The camera arms of a sewer crawler swing on two of these, 60 a year, and must stay wherever the crew sets them, because a pair of disc springs presses each arm on a friction washer with 660 N. Measured outward from the hull's side, a 10 mm socket goes 5 mm in, with an M5 thread in its floor; friction washer, arm, 10 mm bush and shim reach out to 9.5 mm, and the two springs, 20 mm outside and 10.2 inside, must be held at 2 mm together, in an arm recess of 22.5 mm that ends at 14.5 mm. Sewage reaches everything here.

The springs give 660 N only at their set height, and that shouldn't depend on how hard someone tightens a screw. So the pin bottoms in the socket. An M5 screw through its 5.5 mm bore locks it there, and the pin's own length sets the springs.

From socket floor to the underside of the head is 5 + 9.5 + 2 = 16.5 mm. This is the one length that matters.

The shank is 9.92 mm, free in socket and bush. The head is 21.5 mm across, which covers the springs and clears the recess by 0.5 mm all round. It is 2 mm thick and ends inside the recess. The springs bear on it with their inner edges, close to the shank, so it is mostly sheared: 660 / (π × 9.92 × 2) = 11 MPa.

I turn it from stainless 316, which needs no coating in sewage and gives the bush a smooth face. A chamfer leads it into the socket.

The part in CadQuery (millimetres):

```python
"""Lift pin. z runs outward from the underside of its head, which sits 11.5 mm outside the hull's side."""

import cadquery as cq

CLEAR = {2: 2.4, 3: 3.4, 4: 4.5, 5: 5.5, 6: 6.6}
EDGE = 0.5
ARM_IN = 58.5
ARM_T = 12
LIFT_PIN_D = 10
LIFT_PIN_HEAD = 2
LIFT_SOCKET = 5
BUSH_FLANGE = 1
LIFT_RECESS = (22.5, 6.5)
DISC_FITTED = 1
SHIM = (10, 16, 0.5)
HULL_HALF = 56

BUSH_SEAT = ARM_IN + ARM_T - LIFT_RECESS[1]
DISC_MIDDLE = BUSH_SEAT + BUSH_FLANGE + SHIM[2] + DISC_FITTED
LIFT_PIN_SEAT = DISC_MIDDLE + DISC_FITTED
LIFT_PIN_L = LIFT_PIN_SEAT - HULL_HALF + LIFT_SOCKET  # its screw locks it on the socket's floor, and the springs squeeze the arm

bore, shank, head = CLEAR[5] / 2, LIFT_PIN_D / 2 - 0.04, LIFT_RECESS[0] / 2 - 0.5

result = (
    cq.Workplane("XY")
    .circle(head)
    .extrude(LIFT_PIN_HEAD)
    .faces("<Z")
    .workplane()
    .circle(shank)
    .extrude(LIFT_PIN_L)
    .faces("<Z or >Z")
    .edges()
    .chamfer(EDGE)
    .faces(">Z")
    .workplane()
    .hole(2 * bore)
)
```
